The controls of our mill lie on the table beside it, and this is the base they are mounted on. A hard slap on the stop button, up to 30 degrees off plumb, must not tip it.

Positions are from the near front corner, x forward and y away from the user. Controller: four M3 screws on 100 x 66, centred at (-83, 44). Stop button: a raised panel on four M4 screws, 30 square, centred at (-110, -19). The button's top is 56.5 above the table; its tail, 15 wide, ends 8 above the table. A round cable connector, 15 in diameter, lies at the front edge at y = 44. Cables 6 thick arrive at (-136, 112), (-154, 112) and, lying along x, at (-178, 40); all need holding.

Stick-on feet are 6 high and 12 wide, and touch the table over 10. One set per machine, 50 a year.

The slap sets the outline. The button stands in front of the main area, so the sheet grows a wing there, 140 x 58 mm. Its edge is 39 mm in front of the button's axis. A foot set flush with that edge touches the table 38 mm from the axis, and atan(38/56.5) is 34°, more than the 30° asked.

Feet carry the sheet from below, close to the button too, so 3 mm MDF, laser-cut, will do. The main area is 200 x 182 mm, with corners rounded to 3 mm.

With 6 mm feet, the sheet's top is 9 mm above the table, and the button's tail ends at 8 mm. A 20 mm window under the button lets it in.

Cables and connector are held by ties through pairs of 3.4 mm holes. The pairs are 7 mm apart for the cables and 16 mm for the connector, so each tie pulls straight down on both sides.

The model, in OpenSCAD:

```openscad
// Electronics sheet.

$fn = 96;

M3_HOLE = 3.4;
M4_HOLE = 4.5;
TRAY_W = 182;
TRAY_T = 3;
TRAY_R = 3;
TRAY_L = 200;
WING = [140, 58];  // the wing carries the stop button
BOARD_AT = [-83, 44];
BOARD_HOLES = [100, 66];
STOP_AT = [-110, -19];
PANEL_POSTS = 30;
BUTTON_WINDOW = 20;
CONNECTOR_AT = [0.5, 44];
CONNECTOR_D = 15;
TIE_X = -7;
TIE_T = 1;
SHEATH_TIES = [[-136, 112, 0], [-154, 112, 0], [-178, 40, 90]];
CABLE_D = 6;

eps = 0.01;

// The four corners of a hole pattern.
module grid(pitch_u, pitch_v) {
    for (a = [-1, 1], b = [-1, 1])
        translate([a * pitch_u / 2, b * pitch_v / 2])
            children();
}

// Two holes for a cable tie, either side of the origin along x.
module tie_holes(d) {
    for (a = [-1, 1])
        translate([a * (d + TIE_T) / 2, 0])
            circle(d = M3_HOLE);
}

module outline() {
    // rounds the outer corners and the inner one
    offset(r = TRAY_R) offset(r = -2 * TRAY_R) offset(delta = TRAY_R)
        union() {
            translate([-TRAY_L, 0])
                square([TRAY_L, TRAY_W]);
            translate([-TRAY_L, -WING[1]])
                square([WING[0], WING[1] + eps]);
        }
}

module sheet() {
    linear_extrude(TRAY_T)
        difference() {
            outline();
            translate(BOARD_AT)
                grid(BOARD_HOLES[0], BOARD_HOLES[1])
                    circle(d = M3_HOLE);
            translate(STOP_AT) {
                circle(d = BUTTON_WINDOW);
                grid(PANEL_POSTS, PANEL_POSTS)
                    circle(d = M4_HOLE);
            }
            for (tie = SHEATH_TIES)
                translate([tie[0], tie[1]])
                    rotate(tie[2])
                        tie_holes(CABLE_D);
            translate([TIE_X, CONNECTOR_AT[1]])
                rotate(90)
                    tie_holes(CONNECTOR_D);
        }
}

sheet();
```
